The carrier is the slow output of a robot-joint reducer and bears the next link. Depths run from its output face. The link has an 80 mm spigot, which must stay shorter than its 4.5 mm deep recess, and three groups of M12 screws: three on a 138 mm circle at 16° steps, one on 100 mm. A 5 mm dowel sets the link's angle; it stands 59.5 mm from the axis, 8° anticlockwise from the middle of one group as one looks at the output face. A lip seal runs on 182 mm at 14.5 to 23.5 mm, and a main bearing of 160 mm bore starts at 24 mm. Three cranks stand 46.875 mm from the axis, midway between the groups. Their bearing cups, 42 × 12 mm with backs at 24 mm, must not move outwards. Their gears, 76.75 mm across, lie at 9.5 to 16.5 mm. Two discs orbit between 41 and 69 mm; an end plate at 73 mm holds the cranks' far bearings. A 26 mm shaft turns in the centre. An emergency stop brings 5,390 N·m, half through the end plate. Yearly: 3,000.

The far plate must turn with this one under 2,695 N·m, so three pillars pass through the discs between the cranks. I forge them in one piece with the boss, in tempered 42CrMo4, which saves a second joint in the load path. They span radii of 34 to 70.5 mm.

Each pillar end takes two M12 screws, whose threads start 10 mm down to give the screws length to stretch, and one taper pin. One pin stands 1.5 mm further in than the others, so the end plate fits only as it was bored.

The gears run in 79 mm pockets, 18.5 mm deep, with about 1.1 mm round their tips. Between pocket and boss the wall is 4.6 mm. Each cup is pressed in against a circlip. The cup seats are bored in line with the end plate's, the two bolted together, because a tilted crank would load its rollers at one end. The bearing seat has a relief groove at its shoulder so that the ring lies flat.

The part in CadQuery (millimetres):

```python
"""Carrier. The output: a boss with the gear pockets, and three pillars that pass through the discs. Its face lies on z = 0."""

import math
import cadquery as cq

MESH_DROP = 55  # plane between the two discs
EDGE = 0.5  # chamfer of edges
LEAD = 1  # lead-in of seats
DRILL_POINT = 140
REAMING = 0.2  # a reamed hole is drilled so much smaller
PRESS = 0.03  # bores of pressed bearing rings are so much under their size
RELIEF_W, RELIEF_DEPTH = 1.3, 0.3  # run-out of a ground seat at its shoulder
MODULE = 1.25
PINION_TEETH = 15
GEAR_TEETH = 60
CRANKS = 3
CRANK_R = MODULE * (PINION_TEETH + GEAR_TEETH) / 2
BAND_W = 28
PORT_D, PORT_R, PORT_ANGLE = 6.6, 70, 24  # in the discs, the floors of the gear pockets and the end plate: let the grease through, and take the fixtures' screws
MAIN_BORE = 160
MAIN_W = 17
TAPER_OD = 42
TAPER_W = 15
CLIP_T, CLIP_GROOVE_D, CLIP_GROOVE_W = 1.75, 44.5, 1.85  # DIN 472 42 x 1.75
DOWEL_D = 10
DOWEL_TAPER = 1 / 50
DOWEL_IN, DOWEL_FIT = 22, 0.02  # how far it is driven into a pillar, and how tight it then sits there and in the end plate
SCREW_D = 12
WASHER_T = 2
ECCENTRIC_Z = BAND_W / 2
CONE_Z = ECCENTRIC_Z + WASHER_T
CUP_Z = CONE_Z + TAPER_W
BOSS_D = 182  # h7; the seal runs on it
PILOT_D, PILOT_DEPTH, PILOT_EDGE = 80, 4.5, 0.8  # H7, locates the next link; its chamfers and the radius at its root are alike
WELL_D = 69
POCKET_D, POCKET_DEPTH = 79, 18.5
CENTRE_BORE = 42
OUTPUT_D, OUTPUT_MOUTH = 12, 13  # M12
OUTPUT_DRILL, OUTPUT_THREAD, OUTPUT_DEPTH = 10.2, 20, 28
OUTPUT_R, OUTPUT_STEP, OUTPUT_INNER_R = 69, 16, 50
LOCATOR_D, LOCATOR_R, LOCATOR_ANGLE, LOCATOR_DEPTH = 5, 59.5, 68, 10  # H7, for a dowel
SEAT_D = MAIN_BORE + 0.02  # k6, on both carrier plates
SEAT_RELIEF_D = MAIN_BORE - 2 * RELIEF_DEPTH
CUP_SEAT_D = TAPER_OD - PRESS  # P7; the front cups are pressed against their circlips
SHOULDER_DROP = MESH_DROP - BAND_W / 2 - MAIN_W
DISC_ROOM = 4  # between the discs and each carrier plate
PLATE_DROP = MESH_DROP - BAND_W / 2 - DISC_ROOM
JOINT_DROP = MESH_DROP + BAND_W / 2 + DISC_ROOM
PILLAR_ANGLE, FLANK_ANGLE = 180 / CRANKS, 30  # direction of the first pillar
PILLAR = (34, 70.5, 16, 5)  # inner and outer radius, the radius where its flanks would meet, corner
SCREW_R, SCREW_ANGLE = 58, 10
SCREW_HOLE, SCREW_FREE = 13, 10  # the screws stand free so far into the pillars, to have length to stretch
SCREW_DRILL, SCREW_THREAD, SCREW_DEPTH = 10.2, 30.5, 34
DOWEL_RS = (43, 44.5, 44.5)  # one stands further in, so that the end plate only fits as it was bored
DOWEL_DRILL, DOWEL_DEPTH, DOWEL_MOUTH = 9.8, DOWEL_IN + 2, 11.5
FRONT_CLIP_DROP = MESH_DROP - CUP_Z - CLIP_T  # upper side of the groove


def polar(r, degrees):
    return r * math.cos(math.radians(degrees)), r * math.sin(math.radians(degrees))


def point_depth(d, angle=DRILL_POINT):
    return d / 2 / math.tan(math.radians(angle / 2))


def chamfered(corners):
    """The points (diameter, height) of a turned outline, from corners that may have a chamfer as their third number."""
    points = []
    for k, (d, z, *edge) in enumerate(corners):
        for other in (corners[k - 1], corners[(k + 1) % len(corners)]) if edge else ():
            share = edge[0] / math.hypot((other[0] - d) / 2, other[1] - z)
            points.append((d + (other[0] - d) * share, z + (other[1] - z) * share))
        if not edge:
            points.append((d, z))
    return points


def turned(corners):
    """The solid of a turned outline."""
    points = [(d / 2, z) for d, z in chamfered(corners)]
    return cq.Workplane("XZ").polyline(points).close().revolve(360, (0, 0, 0), (0, 1, 0))


def drilled(d, depth, mouth, core, core_depth):
    """The room of a countersunk blind hole that runs down from z = 0: tapped or reamed to depth, drilled to core_depth."""
    return turned([(0, 0), (mouth, 0), (d, (d - mouth) / 2), (d, -depth), (core, -depth), (core, -core_depth), (0, -core_depth - point_depth(core))])


def sector(inner, outer, apex, corner):
    """A piece of a ring between two cranks, with straight flanks and round corners."""
    tip = cq.Vector(*polar(apex, PILLAR_ANGLE))
    ends = [tip + cq.Vector(*polar(2 * outer, PILLAR_ANGLE + side * FLANK_ANGLE)) for side in (-1, 1)]
    return (
        cq.Sketch()
        .polygon([tip, *ends, tip])
        .circle(outer, mode="i")
        .circle(inner, mode="s")
        .vertices()
        .fillet(corner)
    )


def placed(tool, spots):
    """Copies of a tool, moved to each of the spots."""
    return cq.Workplane("XY").pushPoints(spots).eachpoint(lambda loc: tool.val().moved(loc))


def relieved(shoulder, way):
    """Outline from a main bearing's shoulder through the relief to its seat, which lies above it (way 1) or below (-1)."""
    return [(SEAT_RELIEF_D, shoulder), (SEAT_RELIEF_D, shoulder + way * RELIEF_W), (SEAT_D, shoulder + way * RELIEF_W)]


def taper_d(depth):
    """The diameter of a taper pin's hole, so deep in the pillar; in the end plate the depth is negative."""
    return DOWEL_D - DOWEL_FIT + (DOWEL_IN - depth) * DOWEL_TAPER


TURNS = [k * 360 / CRANKS for k in range(CRANKS)]
BETWEEN = [a + PILLAR_ANGLE for a in TURNS]
CRANK_SPOTS = [polar(CRANK_R, a) for a in TURNS]
OUTPUT_SPOTS = [polar(r, a + b) for a in BETWEEN for r, b in ((OUTPUT_R, -OUTPUT_STEP), (OUTPUT_R, 0), (OUTPUT_R, OUTPUT_STEP), (OUTPUT_INNER_R, 0))]
SCREW_SPOTS = [polar(SCREW_R, a + side * SCREW_ANGLE) for a in BETWEEN for side in (-1, 1)]
DOWEL_SPOTS = [polar(r, a) for r, a in zip(DOWEL_RS, BETWEEN)]
PORT_SPOTS = [polar(PORT_R, a + side * PORT_ANGLE) for a in TURNS for side in (-1, 1)]

section = [(BOSS_D, 0, EDGE), (BOSS_D, -SHOULDER_DROP, EDGE), *relieved(-SHOULDER_DROP, -1), (SEAT_D, -PLATE_DROP, LEAD),
           (CENTRE_BORE, -PLATE_DROP), (CENTRE_BORE, -POCKET_DEPTH), (WELL_D, -POCKET_DEPTH), (WELL_D, -PILOT_DEPTH, PILOT_EDGE),
           (PILOT_D, -PILOT_DEPTH), (PILOT_D, 0, PILOT_EDGE)]
pocket = [(0, 0), (POCKET_D + 2 * EDGE, 0), (POCKET_D, -EDGE), (POCKET_D, -POCKET_DEPTH)]
groove = [(d, -FRONT_CLIP_DROP - z) for d, z in ((CUP_SEAT_D, 0), (CLIP_GROOVE_D, 0), (CLIP_GROOVE_D, CLIP_GROOVE_W), (CUP_SEAT_D, CLIP_GROOVE_W))]
cup_seat = [(CUP_SEAT_D, -POCKET_DEPTH, EDGE), *groove, (CUP_SEAT_D, EDGE - PLATE_DROP), (TAPER_OD + 2 * EDGE, -PLATE_DROP), (0, -PLATE_DROP)]
crank_room = turned(pocket + cup_seat)
dowel_room = turned([(0, 0), (DOWEL_MOUTH, 0), (taper_d(EDGE), EDGE), (taper_d(DOWEL_DEPTH), DOWEL_DEPTH), (DOWEL_DRILL, DOWEL_DEPTH),
                     (DOWEL_DRILL, DOWEL_DEPTH + 1), (0, DOWEL_DEPTH + 1 + point_depth(DOWEL_DRILL))]).translate((0, 0, -JOINT_DROP))
output_room = drilled(OUTPUT_D, OUTPUT_THREAD, OUTPUT_MOUTH, OUTPUT_DRILL, OUTPUT_DEPTH)
locator_room = drilled(LOCATOR_D, LOCATOR_DEPTH, LOCATOR_D + 2 * EDGE, LOCATOR_D - REAMING, LOCATOR_DEPTH + 1)
screw_room = (
    drilled(SCREW_D, SCREW_THREAD, SCREW_HOLE, SCREW_DRILL, SCREW_DEPTH)
    .rotate((0, 0, 0), (1, 0, 0), 180)
    .translate((0, 0, -JOINT_DROP))
)
screw_free = cq.Workplane("XY", origin=(0, 0, -JOINT_DROP)).pushPoints(SCREW_SPOTS).circle(SCREW_HOLE / 2).extrude(SCREW_FREE)
ports = cq.Workplane("XY", origin=(0, 0, -POCKET_DEPTH)).pushPoints(PORT_SPOTS).circle(PORT_D / 2).extrude(POCKET_DEPTH - PLATE_DROP)
pillar = cq.Workplane("XY", origin=(0, 0, -PLATE_DROP)).placeSketch(sector(*PILLAR)).extrude(PLATE_DROP - JOINT_DROP)

carrier = (
    turned(section)
    .edges("%CIRCLE")
    .filter(lambda e: abs(2 * e.radius() - PILOT_D) < 0.001 and abs(e.Center().z + PILOT_DEPTH) < 0.001)
    .fillet(PILOT_EDGE)
)
for a in TURNS:
    carrier = carrier.union(pillar.rotate((0, 0, 0), (0, 0, 1), a))
carrier = (
    carrier.faces("<Z").edges().chamfer(LEAD)
    .cut(placed(crank_room, CRANK_SPOTS))
    .cut(ports)
    .cut(placed(output_room, OUTPUT_SPOTS))
    .cut(placed(locator_room, [polar(LOCATOR_R, LOCATOR_ANGLE)]))
    .cut(placed(screw_room, SCREW_SPOTS))
    .cut(screw_free)
    .cut(placed(dowel_room, DOWEL_SPOTS))
)

result = carrier
```
